Design the lower bearing of a servo's output shaft. Datum: shaft axis, z = 0 on top of the plastic deck that holds it.

The deck has a moulded hole of 2.4 ± 0.035 mm, 1.6 mm deep. The shaft's hardened journal is 1.38 mm; above z 1.2 it steps up to 1.78 mm, and that shoulder must be supported. An idler gear on the shaft also rests at z 1.2. It has a recess 3.4 mm across and 0.2 mm deep underneath, and should be centred until the shaft is in. A neighbouring wheel, 0.15 to 0.65 mm above the deck, comes within 1.78 mm of the axis.

The shaft swings 60° each way and presses sideways with 46 N at stall. Fitting the horn pushes it down with about 45 N. Grease is applied once. Yearly need: 30,000.

A slow, greased, swinging shaft under high side load suits phosphor bronze. The bush is turned, with thrust face, bore and seat made in one chucking so that they run true to each other.

The bore is 1.4 mm, giving 0.02 mm of running play. It is 2.8 mm long, so 46 N makes 46 / (1.4 x 2.8) = 12 MPa.

The seat has a straight knurl, rolled up from a 2.42 mm blank to 2.48 mm over its crests, which holds the bush in the deck and against turning. A plain 2.42 mm seat would be 0.015 mm loose in the largest hole, 2.435 mm; the crests leave 2.48 - 2.435 = 0.045 mm of bite on the diameter even there. In the smallest, 2.365 mm, they bite 0.115 mm, and the knurl's grooves take plastic that they push aside. A tapered foot starts it straight. Above the deck a 3.2 mm collar stops the press at the right height and spreads the downward push over the plastic. Its radius of 1.6 mm clears the neighbouring wheel by 0.18 mm.

The collar's top, at z 1.2, carries both the shaft's shoulder and the idler. It enters the idler's recess with 0.1 mm all round, enough to hold the gear in place for the shaft.

The model, in OpenSCAD:

```openscad
/* Output bush. The output's lower bearing and thrust seat; its collar lies on the deck at z = 0, and the straight knurl on its seat is drawn plain, at the size over its crests. */

$fn = 96;
eps = 0.01;

LEAD_IN = 0.3;
DECK_Z = 13.8;
PLAY = 0.1;
KNURL_BITE = 0.08;  // of the crests, on the diameter: 0.045 is left in the largest hole; the blank is 2.42
WHEEL_T = 0.5;  // the first wheel
PAD_H = 0.15;
WHEEL_GAP = 0.35;  // the gap between overlapping wheels is more than any end play
WHEEL_Z = DECK_Z + PAD_H + WHEEL_T + WHEEL_GAP;  // the second wheel
BUSH_BORE = 1.4;
BUSH_SEAT = 2.4;
BUSH_Z = 12.2;
COLLAR_D = 3.2;
COLLAR_NEST = 0.2;
SHOULDER_R = 0.05;
BUSH_D = BUSH_SEAT + KNURL_BITE;
BUSH_TOP = WHEEL_Z + COLLAR_NEST;

// The solid taken away for a bore from z = mouth to z = end, with a chamfer at the mouth.
module bore(d, mouth, end, lead_in = LEAD_IN) {
    way = end > mouth ? 1 : -1;
    rotate_extrude()
        polygon([
            [0, mouth - way * eps],
            [d / 2 + lead_in, mouth - way * eps],
            [d / 2 + lead_in, mouth],
            [d / 2, mouth + way * lead_in],
            [d / 2, end + way * eps],
            [0, end + way * eps]
        ]);
}

foot = BUSH_Z - DECK_Z;
top = BUSH_TOP - DECK_Z;

difference() {
    rotate_extrude()
        polygon([
            [0, foot],
            [BUSH_D / 2 - PLAY, foot],
            [BUSH_D / 2, foot + LEAD_IN],
            [BUSH_D / 2, 0],
            [COLLAR_D / 2, 0],
            [COLLAR_D / 2, top],
            [0, top]
        ]);
    bore(BUSH_BORE, top, foot, SHOULDER_R);
}
```
